A cover is wanted for the front of a robot's hand. It keeps grease in and welding dust out where the tool flange turns.

All heights are from the hand's front face:

- Hand: 86 mm square, M4 threads on a 66 mm square.
- Fixed reducer in its middle: rim 70 mm across, standing out 3 mm, with screw heads on a 64 mm circle up to 6 mm.
- Tool flange: 55 mm across from 8 to 17.5 mm, then 50 mm. It turns at up to 104 rpm.
- Lip seal: 55 x 63 x 5, running on the 55 mm part.
- The tool above is 70 mm across and starts at 24 mm.
- A mark for the flange's zero must be visible from the front, in line with the flange's own dot. At zero that dot is on the side toward the hand's bend axis (-Y in the program), 21 mm up on the 50 mm part.
- No load but the seal's drag and light knocks.
- 400 a year.

The seal must run true to the flange, and the reducer's rim is the nearest thing that does. The cap's 70.1 mm recess fits over that rim and centres it; the four M4 screws only hold it down.

With so little load, aluminium plate is enough, milled to 84 mm square and 18 mm thick. The recess is 11.5 mm deep, which clears the screw heads. The seal sits above it from 11.5 to 16.5 mm, wholly on the flange's 55 mm part, and a 57 mm opening finishes the front.

Outside, the corners are cut down to 8 mm thick round an 82 mm neck. The M4 heads stand there, 2 mm clear of the neck, which still has a 6 mm wall round the recess. A drilled dot on the front face is the zero mark. The cap fits four ways round, so it must go on with the dot toward the bend axis.

CAD program (OpenSCAD, mm):

```openscad
// Twist cap.

$fn = 192;

LEAD_IN = 0.5;
MARK = [3, 1.5];
CLEAR_4 = 4.5;

TWIST_UNIT_RIM = 70;
CAP_BOLTS = 66;
CAP_SIZE = 84;
CAP_RADIUS = 15;
CAP_THICK = 18;
CAP_STEP = 8;
CAP_NECK = 82;
FLANGE_SEAL = [55, 63, 5];
FLANGE_SEAL_Z = 11.5;

eps = 0.01;

// A bore upwards from z = 0, with a lead-in chamfer at its mouth.
module seat(size, depth) {
    r = size / 2;
    rotate_extrude()
        polygon([
            [0, -eps], [r + LEAD_IN, -eps], [r + LEAD_IN, 0],
            [r, LEAD_IN], [r, depth], [0, depth]
        ]);
}

// A drilled dot. At the flange's zero it lines up with the flange's own dot, which tells the motor's turn; the encoder gives the rest.
module zero_mark() {
    translate([0, 0, -MARK[1]])
        cylinder(d = MARK[0], h = MARK[1] + eps);
}

module plate() {
    linear_extrude(CAP_STEP)
        offset(r = CAP_RADIUS)
            square(CAP_SIZE - 2 * CAP_RADIUS, center = true);
    cylinder(d = CAP_NECK, h = CAP_THICK);
}

difference() {
    plate();

    // Seats for the unit's rim and the flange seal
    seat(TWIST_UNIT_RIM + 0.1, FLANGE_SEAL_Z);
    translate([0, 0, FLANGE_SEAL_Z])
        seat(FLANGE_SEAL[1], FLANGE_SEAL[2]);

    // Opening in the top
    translate([0, 0, FLANGE_SEAL_Z + FLANGE_SEAL[2] - eps])
        cylinder(d = FLANGE_SEAL[0] + 2, h = 2);

    // Bolt holes in the corners
    for (x = [-1, 1], y = [-1, 1])
        translate([x * CAP_BOLTS / 2, y * CAP_BOLTS / 2, -eps])
            cylinder(d = CLEAR_4, h = CAP_STEP + 2 * eps);

    translate([0, -38, CAP_THICK])
        zero_mark();
}
```
